A drinking tube's dust cap must not get lost when it is pulled off. This piece ties it to the valve barrel. Positions are (along the mouthpiece, height), in mm from the barrel's axis and zero plane.

- At the barrel it goes round a hose barb's root, 8 mm across, centred at (−9.3, 8.4), in a space 1.6 mm long. It has to pass the barb's 9 mm ridge.
- At the cap it sits in a groove 22.4 mm across and 1.6 mm wide, centred at (22.6, 28), behind a 23.6 mm ridge. Both axes run along the mouthpiece.
- An elbow stands between them, reaching 8.5 mm behind the axis and 36 mm high.
- The cap is drawn 30 mm straight off, and the mouthpiece turns 90° about the barrel's axis. Neither may be held back.
- Fitted by hand; outdoors, 0 to 50 °C.
- 100,000 a year.

Both ends have to stretch over a ridge and then stay, so silicone does it in one piece: a ring, a strap and a larger ring. The small ring has a 7.7 mm bore. It stretches 17% over the barb's ridge and stays 4% stretched on the root. The large one, 22.1 mm, grips the cap's groove lightly. Both are 1.6 mm wide, to suit their spaces.

The strap's length follows from the cap's travel. With the cap 30 mm off, the straight line between the ring tops is √(61.9² + 26.8²), or 67 mm. The elbow stands in that line, so the rings turn and the strap passes beside it. At a little over 74 mm long, it has about 7 mm to spare for that.

I mould it as an arch that rises behind the elbow and comes down on the cap from above, so it keeps out of the way when the cap is on. The strap is 1.5 × 2.4 mm and flares where it joins the large ring.

It is compression moulded, parted along the arch, with a pin through each ring.

CAD program (CadQuery, mm):

```python
"""Tether."""

import math

import cadquery as cq

BARB_D = 8
INLET_Z = 8.4
INLET_BOSS_L = 8.5
ELBOW_Z = 28
DUST_D = 22.4
TETHER_T, TETHER_W, TETHER_RING_W, TETHER_X, TETHER_FLARE = 1.6, 2.4, 1.8, 22.6, 3
TETHER_ARCH = [(-9.2, 34), (-5.7, 46.5), (2, 54), (11.5, 55.3), (19.7, 50)]


def rounded_rect(width, height):
    return cq.Sketch().rect(width, height).vertices().fillet(0.5)


rings = [(-INLET_BOSS_L - TETHER_T / 2, INLET_Z, BARB_D), (TETHER_X, ELBOW_Z, DUST_D)]
start, end = [(x, z + d / 2 + TETHER_RING_W / 2) for x, z, d in rings]
path = cq.Workplane("XZ").spline([start, *TETHER_ARCH, end], tangents=[(0, 1), (0, -1)])
tether = (
    cq.Workplane("XY", origin=(start[0], 0, start[1]))
    .placeSketch(rounded_rect(TETHER_T - 0.1, TETHER_W))
    .sweep(path)
)

for x, z, d in rings:
    ring_h = TETHER_RING_W + 0.15
    r = d / 2 - 0.15 + ring_h / 2
    ring = (
        cq.Workplane("XZ", origin=(x, 0, z + r))
        .placeSketch(rounded_rect(TETHER_T, ring_h))
        .revolve(360, (0, -r), (1, -r))
    )
    tether = tether.union(ring)

# the strap flares into the large ring
flare_w, flare_h = TETHER_W + TETHER_FLARE, TETHER_FLARE + 0.4
flare_top = flare_w - 2 * flare_h / math.tan(math.radians(62))
flare = (
    cq.Workplane("YZ", origin=(TETHER_X, 0, end[1] - 0.7))
    .polyline([(-flare_w / 2, 0), (flare_w / 2, 0), (flare_top / 2, flare_h), (-flare_top / 2, flare_h)])
    .close()
    .extrude(TETHER_T / 2 - 0.2, both=True)
)

result = tether.union(flare)
```
